Two coils of different phases share each slot of a 380 V motor winding, and something must keep them apart. Sixty thousand are needed a year, twelve to a motor.

Radii from the motor's axis: the slot liner's floor is at 71.65 mm, and the wedge that later closes the slot has its back at 53.05. Between the coils runs a straight lane 3.5 mm wide. The part goes in after winding, from the bore, through a slot mouth 4 mm wide. The core is 120 long, and the end turns stand 21 mm out of it at each end; the phases must stay parted there too. Afterwards the whole winding is varnished and baked. It is a class F winding.

A single sheet in a 3.5 mm lane would flop to one side, so I fold a strip double. The fold's own spring lays one leaf against each coil, and the pair is 3.46 mm wide over all, which passes the 4 mm mouth.

The material is a 0.3 mm aramid paper laminate for class F, cut and creased like card; no mould is needed. The fold goes in first and ends at 71.6 mm, just off the liner's floor. The open edges end at 53.1, just behind the wedge, which then keeps the strip in. Varnish bonds it to the coils.

Its length is 120 + 2 × 22 = 164 mm, so it stands 1 mm past the end turns at both ends.

The model, in FreeCAD:

```python
"""Phase separator. Folded double, it fills the needle's lane from the slot's floor to the wedge, with one leaf against each phase."""

import FreeCAD as App
import Part
from FreeCAD import Vector

STACK = 120
SLOT_TOP = 52
SLOT_BOTTOM = 72
NEEDLE_LANE = 3.5  # stays free between the two coils of a slot, for the winder's 3 mm needle
FILM = 0.3
LINER_PLAY = 0.05
SEPARATOR_OUT, SEPARATOR_PLAY = 22, 0.02  # the phase separators stand past the end turns
WEDGE_T = 1
SEPARATOR_L = STACK + 2 * SEPARATOR_OUT
LINER_LIP, LINER_FLOOR = SLOT_TOP + LINER_PLAY, SLOT_BOTTOM - LINER_PLAY
SEPARATOR_R = NEEDLE_LANE / 2 - SEPARATOR_PLAY
SEPARATOR_LIP, SEPARATOR_FOLD = LINER_LIP + WEDGE_T + LINER_PLAY, LINER_FLOOR - FILM - LINER_PLAY - SEPARATOR_R


def folded(r):
    """Solid from the lip to the fold, rounded with radius r at the fold."""
    lip_1, fold_1 = Vector(SEPARATOR_LIP, -r, 0), Vector(SEPARATOR_FOLD, -r, 0)
    lip_2, fold_2 = Vector(SEPARATOR_LIP, r, 0), Vector(SEPARATOR_FOLD, r, 0)
    profile = Part.Wire([
        Part.makeLine(lip_1, fold_1),
        Part.Arc(fold_1, Vector(SEPARATOR_FOLD + r, 0, 0), fold_2).toShape(),
        Part.makeLine(fold_2, lip_2),
        Part.makeLine(lip_2, lip_1),
    ])
    return Part.Face(profile).extrude(Vector(0, 0, SEPARATOR_L))


separator = folded(SEPARATOR_R).cut(folded(SEPARATOR_R - FILM))

result = separator
Part.show(result)
```
